- Ties the five wooden legs of a swivel chair's base to the steel socket that holds its column. 300 a year.
- Datum: the column's axis, and heights above the floor.
- Socket: mild steel, 60 mm outside, standing from 70 to 159 mm.
- Legs: 72 degrees apart. Each rests on this part at 88 mm. The leg's underside beside it is at 76 mm near the socket and falls outward, to 71 mm at 152 mm. This part should not hang below 76 mm.
- Room in each leg: a slot 28 mm wide, reaching 153 mm from the axis, and a 75 mm round recess about the socket.
- Each leg has pilot holes for 6 mm countersunk wood screws, driven from below, at 72, 102 and 132 mm from the axis.
- Load: one leg at a time pulls outward with 5.2 kN and lifts with 780 N. The leg's root thrusts on the socket above.
- Dry offices; out of sight.

The legs' seat at 88 mm and the limit at 76 mm leave 12 mm of height, and I use all of it. The plate is S355, laser-cut, with its holes drilled and countersunk. It is welded to the socket and then painted black.

Five round-ended arms, 26 mm wide and reaching 152 mm from the axis, leave 1 mm all round in the legs' slots. At a screw hole about 225 mm² of steel remains, so 5.2 kN pulls it with 23 MPa. If the outermost screw took the whole lift, 780 N × 96 mm would bend the arm at the ring's edge with 120 MPa. Both are well inside the steel's 355 MPa yield.

The centre is a 72 mm ring with a 60.4 mm bore, 0.2 mm clear of the socket all round. It stays smaller than the 75 mm recess. The 6.6 mm screw holes are countersunk below, so the heads stay within the plate.

The part in FreeCAD (millimetres):

```python
"""Star plate."""

import FreeCAD as App
import Part
from FreeCAD import Vector

LEG_SCREW_D = 6
LEG_CLEAR = 6.6
LEGS = 5
LEG_ROOT = 30
ROOT_UNDER = 76
STAR_T = 12
STAR_W = 26
STAR_RING = 72
STAR_REACH = 152
LEG_SCREWS = (72, 102, 132)
SOCKET_D = 2 * LEG_ROOT

base = Vector(0, 0, ROOT_UNDER)
axis = Vector(0, 0, 1)

ring = Part.makeCylinder(STAR_RING / 2, STAR_T, base)

# arm from the centre out to a round tip
half = STAR_W / 2
tip = STAR_REACH - half
p1 = Vector(0, -half, ROOT_UNDER)
p2 = Vector(tip, -half, ROOT_UNDER)
p3 = Vector(STAR_REACH, 0, ROOT_UNDER)
p4 = Vector(tip, half, ROOT_UNDER)
p5 = Vector(0, half, ROOT_UNDER)
outline = Part.Wire([
    Part.LineSegment(p1, p2).toShape(),
    Part.Arc(p2, p3, p4).toShape(),
    Part.LineSegment(p4, p5).toShape(),
    Part.LineSegment(p5, p1).toShape(),
])
arm = Part.Face(outline).extrude(Vector(0, 0, STAR_T))

arms = [arm.rotated(Vector(0, 0, 0), axis, i * 360 / LEGS) for i in range(LEGS)]
star = ring.multiFuse(arms).removeSplitter()
star = star.cut(Part.makeCylinder(SOCKET_D / 2 + 0.2, STAR_T, base))

# screw holes, countersunk 90 degrees from the underside
for r in LEG_SCREWS:
    pos = Vector(r, 0, ROOT_UNDER)
    hole = Part.makeCylinder(LEG_CLEAR / 2, STAR_T, pos)
    hole = hole.fuse(Part.makeCone(LEG_SCREW_D, 0, LEG_SCREW_D, pos))
    for i in range(LEGS):
        star = star.cut(hole.rotated(Vector(0, 0, 0), axis, i * 360 / LEGS))

result = star.removeSplitter()
Part.show(result)
```
